- Moving jaw that grips tendon with 10 N while a needle passes up through it.
- Datum: pivot centre, jaw shut; x to the tip, y up, mm.
- Pivot: 1.5 mm pin between cheeks 3.2 mm apart, which reach to x = 3.4. A floor lies 1.25 mm below the pivot. The jaw opens 38°.
- Link: 1.5 mm thick, on a 1 mm pin, 1.95 mm from the pivot and 68° above forward. It pushes with up to 500 N.
- Lower jaw: a hump 3.1 mm wide stands up to y = 1.75 between x = 16 and 22.5; the tip's rest is at y = 0.45 beyond it.
- Needle: 1.5 mm wide, leaves the hump near x = 18.3 at 77°, with the jaw up to 21° open.
- Shut, it fits a 6 mm cannula centred 0.4 mm above the pivot.
- Wet tendon; steam at 134 °C. 1,500 a year.

The hump and needle pass through the middle of this jaw, so it is a frame. A hollow 3.3 mm wide clears the hump by 0.1 mm, and a window of 7.5 × 2.2 mm lets the needle out, long enough for its slant when the jaw is open. The jaw is 5 mm wide, with a back of 3 mm radius to suit the cannula.

Five gullets, 0.77 mm deep, form the teeth. Their roots are rounded to 0.5 mm, which a cutter can leave.

The heel narrows to 3.1 mm between the cheeks and is forked 1.6 mm for the link. The floor below allows only 0.42 mm of metal under the pivot hole. I estimate 1,330 MPa there at full load, against a yield of about 1,400 MPa, so this is the spot to test first. Metal is kept in front of and behind the hole to help it.

That stress calls for hardened 420. The holes are too small to grind, so they are reamed before hardening, with 0.06 mm of play.

CAD program (OpenSCAD, mm):

```openscad
// Upper jaw.

$fn = 96;

JAW_PLAY = 0.06;
JAW_D = 5.6;
JAW_L = 37;
TIP_TOP = 0.1;
JAW_PIVOT = [11, -0.35];
JAW_PIN_D = 1.5;
LINK_PIN_D = 1;
UPPER_W = 5;
UPPER_BACK = 3.25;
UPPER_BACK_R = 3;
TOOTH_Y = TIP_TOP - JAW_PIVOT.y;
EYE = [[-2.2, 0.5, 1], [-0.5, -1.2, 1.2], [1.2, -1.2, 1]];  // round the pivot: its two flats clear the seat's floor, open and shut
UPPER = [[23.9, UPPER_BACK, 0.6], [-1, UPPER_BACK, 1.3], each EYE, [2.5, 1.3, 1.6], [12.5, TOOTH_Y, 3],
         [24.4, TOOTH_Y, 0.3], [24.9, 1.9, 0.6]];
TEETH = 5;
TOOTH_FROM = 13.5;
TOOTH_PITCH = 1.8;
TOOTH_LAND = 0.15;
TOOTH_DEPTH = 1.1;
TOOTH_ROOT_R = 0.5;  // left by the cutter
HEEL_W = 3.1;
HEEL_TO = 3.8;
FORK_W = 1.6;
HEEL_SLOT_TO = 2;
HEEL_ARM = 1.95;
HEEL_ANGLE = 68;
// takes the needle with the jaw 21 degrees open, on 7 mm of tendon
WINDOW_FROM = 16;
WINDOW_TO = 23.5;
WINDOW_W = 2.2;
WINDOW_R = 0.8;
// room for the hump
HOLLOW_W = 3.3;
HOLLOW_ROOF = 1.85;
eps = 0.01;

function polar(length, angle) = length * [cos(angle), sin(angle)];

HEEL_PIN = polar(HEEL_ARM, HEEL_ANGLE);
GULLET_W = TOOTH_PITCH - TOOTH_LAND;
GULLET = [[0, TOOTH_Y, 0], [GULLET_W / 2, TOOTH_Y + TOOTH_DEPTH, TOOTH_ROOT_R], [GULLET_W, TOOTH_Y, 0],
          [GULLET_W, TOOTH_Y - eps, 0], [0, TOOTH_Y - eps, 0]];

function xy(corner) = [corner.x, corner.y];
function unit(v) = v / norm(v);

// The points of one corner, rounded by an arc of radius r
function rounded(previous, point, next, r) =
    r == 0 ? [point] :
    let (
        before = unit(previous - point),
        after = unit(next - point),
        half = acos(before * after) / 2,
        inward = unit(before + after),
        centre = point + inward * r / sin(half),
        middle = atan2(-inward.y, -inward.x),
        turn = sign(cross(after, before)),
        sweep = 180 - 2 * half,
        steps = max(2, ceil($fn * sweep / 360))
    )
    [for (k = [0 : steps]) centre + polar(r, middle + turn * sweep * (k / steps - 0.5))];

// The closed outline with straight sides and rounded corners.
module outline(corners) {
    n = len(corners);
    polygon([
        for (i = [0 : n - 1])
            each rounded(xy(corners[(i + n - 1) % n]), xy(corners[i]), xy(corners[(i + 1) % n]), corners[i][2])
    ]);
}

module window(width, roof) {
    translate([(WINDOW_FROM + WINDOW_TO) / 2, roof, 0])
        rotate([90, 0, 0])
            linear_extrude(roof)
                offset(r = WINDOW_R)
                    square([WINDOW_TO - WINDOW_FROM - 2 * WINDOW_R, width - 2 * WINDOW_R], center = true);
}

difference() {
    linear_extrude(UPPER_W, center = true)
        outline(UPPER);

    // Round back
    translate([0, UPPER_BACK - UPPER_BACK_R, 0])
        rotate([90, 0, 90])
            linear_extrude(2 * JAW_L, center = true)
                difference() {
                    translate([0, -JAW_D])
                        square([JAW_D, 2 * JAW_D]);
                    circle(r = UPPER_BACK_R);
                }

    // Forked heel
    for (side = [1, -1])
        translate([HEEL_TO - JAW_L / 2, 0, side * (HEEL_W + UPPER_W) / 2])
            cube([JAW_L, JAW_L, UPPER_W], center = true);
    translate([HEEL_SLOT_TO - JAW_L / 2, 0, 0])
        cube([JAW_L, JAW_L, FORK_W], center = true);
    cylinder(h = 2 * UPPER_W, d = JAW_PIN_D + JAW_PLAY, center = true);
    translate(HEEL_PIN)
        cylinder(h = 2 * UPPER_W, d = LINK_PIN_D + JAW_PLAY, center = true);

    // Teeth, the window for the needle and the hollow under it
    for (k = [0 : TEETH - 1])
        translate([TOOTH_FROM + k * TOOTH_PITCH, 0, 0])
            linear_extrude(2 * UPPER_W, center = true)
                outline(GULLET);
    window(WINDOW_W, JAW_D);
    window(HOLLOW_W, HOLLOW_ROOF);
}
```
